A free-standing cabinet with seven drawers tips if several are out. One loose part between each two drawers, six in a stack, shall let only one open. Depths are from the cabinet's front, heights from the lower drawer's bottom edge; drawers repeat every 76 mm.

- Guide slot: 24 to 52 mm deep, reaching 33.5 mm outward from the slides' mounting face.
- Each drawer has a rim 3 to 13 mm inward of that face, 60 to 66 mm up. Shut, it starts at 54.4 mm depth; it travels 500 mm forward and then ends at 36 mm.
- Slides, 45 mm high, centred 27 mm up, stand 12.7 mm inward of the face and start at 35 mm depth.
- An opening drawer must block those above and below, against a pull of 200 N.
- No springs; it resets when the drawer shuts.
- Dusty, greased, 12,000 a year.

The rim that moves past is the only drive available, so the bar is a wedge below and a stop above. It is a 2.5 mm steel strip, folded in a progressive die, which 12,000 a year justify, and zinc plated, since rims and guides would rub paint off.

The wedge's tip stands 58.5 mm up. The opening rim, 66 mm high, climbs its 40 degree flank and lifts the bar by 7.5 mm. The flat head is 76 mm above the tip, so each bar carries the next and all higher ones rise together. Raised, a head stands in front of its drawer's whole rim. At rest it is 1.5 mm below the rim, and an open drawer so holds down the bars under it.

Head and wedge reach 11 mm inward, to the rims; between them the bar is cut back for the slide. The head's 9 mm leg rests on that slide, and weight resets the bar. A 5 mm hole serves the die's pilot and the plating hook.

The model, in OpenSCAD:

```openscad
// Interlock bar.

$fn = 96;

THIN = 1.0;  // cabinet and drawers
THICK = 1.5;  // legs and uprights
INTERLOCK_T = 2.5;
CAB_W = 525;
STILE = 37;
OPEN_W = CAB_W - 2 * STILE;
UPRIGHT_X = OPEN_W / 2 + THIN;  // the faces that carry the slides
HAT_W = 40;
STILE_D = 24;
SLIDE_H = 45;
OUTER_HOLES = [37, 261, 453];
OUTER_RIVETS = [OUTER_HOLES[0], OUTER_HOLES[2]];
SLIDE_Y = 35;
PITCH = 76;
SLIDE_Z = 27;
BOX_H = 66;
RIM_LIP = 6;
GUIDE_PLAY = 0.6;  // on each side of a bar
NOSE = 11;  // past the uprights' faces
BAR_FRONT = STILE_D + GUIDE_PLAY;
BAR_REAR = SLIDE_Y + OUTER_RIVETS[0] - HAT_W / 2 - GUIDE_PLAY;
BAR_DEEP = CAB_W / 2 - THIN - THICK - UPRIGHT_X - GUIDE_PLAY;
HEAD_GAP = 1.5;  // under a rim's lip
WEDGE_Y = 35;  // the wedge's tip
WEDGE_REAR = 40;  // the wedge's flanks
WEDGE_FRONT = 45;
DIE_PILOT = 5;
LIFT = RIM_LIP + HEAD_GAP;
WEDGE_Z = BOX_H - LIFT;  // above its drawer's lower edge
HEAD_H = WEDGE_Z - SLIDE_Z - SLIDE_H / 2;  // the head hangs on the slide that passes under it
WEDGE_H = 11;
eps = 0.01;

function unit(v) = v / norm(v);
function left(v) = [-v.y, v.x];
function reversed(line) = [for (i = [len(line) - 1 : -1 : 0]) line[i]];

// Left face of a sheet's bend, from direction a to direction b.
function bend(corner, a, b, t) =
    let (
        turn = atan2(cross(a, b), a * b),
        radius = sign(turn) * 1.5 * t,
        setback = 1.5 * t * tan(abs(turn) / 2),
        centre = corner - a * setback + radius * left(a),
        steps = ceil(abs(turn) * $fn / 360)
    )
    [for (i = [0 : steps])
        let (w = turn * i / steps)
        centre + (t / 2 - radius) * left(a * cos(w) + left(a) * sin(w))];

// Left face of a sheet, along its middle line.
function face(line, t) =
    let (
        last = len(line) - 1,
        ways = [for (i = [0 : last - 1]) unit(line[i + 1] - line[i])]
    )
    [
        line[0] + t / 2 * left(ways[0]),
        for (i = [1 : last - 1]) each bend(line[i], ways[i - 1], ways[i], t),
        line[last] + t / 2 * left(ways[last - 1])
    ];

// Section of a sheet that is bent at each corner of its middle line.
module folded(t, middle_line) {
    // out along one face of the sheet, back along the other
    polygon(concat(face(middle_line, t), face(reversed(middle_line), t)));
}

// Extrudes a section in y and z from x = from to x = to.
module extrude_x(from, to) {
    translate([from, 0, 0])
        rotate([90, 0, 90])
            linear_extrude(height = to - from)
                children();
}

// A strip folded into head, back and wedge. x = 0 is the uprights' face, z = 0 the wedge's tip
t = INTERLOCK_T;
back = BAR_REAR - t / 2;
end = BAR_FRONT + t / 2 * sin(WEDGE_FRONT);
tip = 2 * t - 1.5 * t * cos((WEDGE_FRONT - WEDGE_REAR) / 2)
    / cos((WEDGE_FRONT + WEDGE_REAR) / 2);  // where the flanks' middle lines meet
head = [[BAR_FRONT, PITCH - t / 2], [back, PITCH - t / 2]];
wedge = [[WEDGE_Y, tip], [end, tip + (WEDGE_Y - end) * tan(WEDGE_FRONT)]];

module bar() {
    extrude_x(-BAR_DEEP, -GUIDE_PLAY)
        folded(t, concat(head, [[back, tip + (back - WEDGE_Y) * tan(WEDGE_REAR)]], wedge));
}

// noses of head and wedge; the slide passes between them
module head_nose() {
    extrude_x(-GUIDE_PLAY - eps, NOSE)
        folded(t, concat(head, [[back, PITCH - HEAD_H]]));
}

module wedge_nose() {
    extrude_x(-GUIDE_PLAY - eps, NOSE)
        folded(t, concat([[WEDGE_Y + (WEDGE_H - tip) / tan(WEDGE_REAR), WEDGE_H]], wedge));
}

difference() {
    union() {
        bar();
        head_nose();
        wedge_nose();
    }
    // for the die's pilots and the plater's hook
    translate([-BAR_DEEP / 2, 0, PITCH / 2])
        rotate([-90, 0, 0])
            cylinder(d = DIE_PILOT, h = BAR_REAR + 1);
}
```
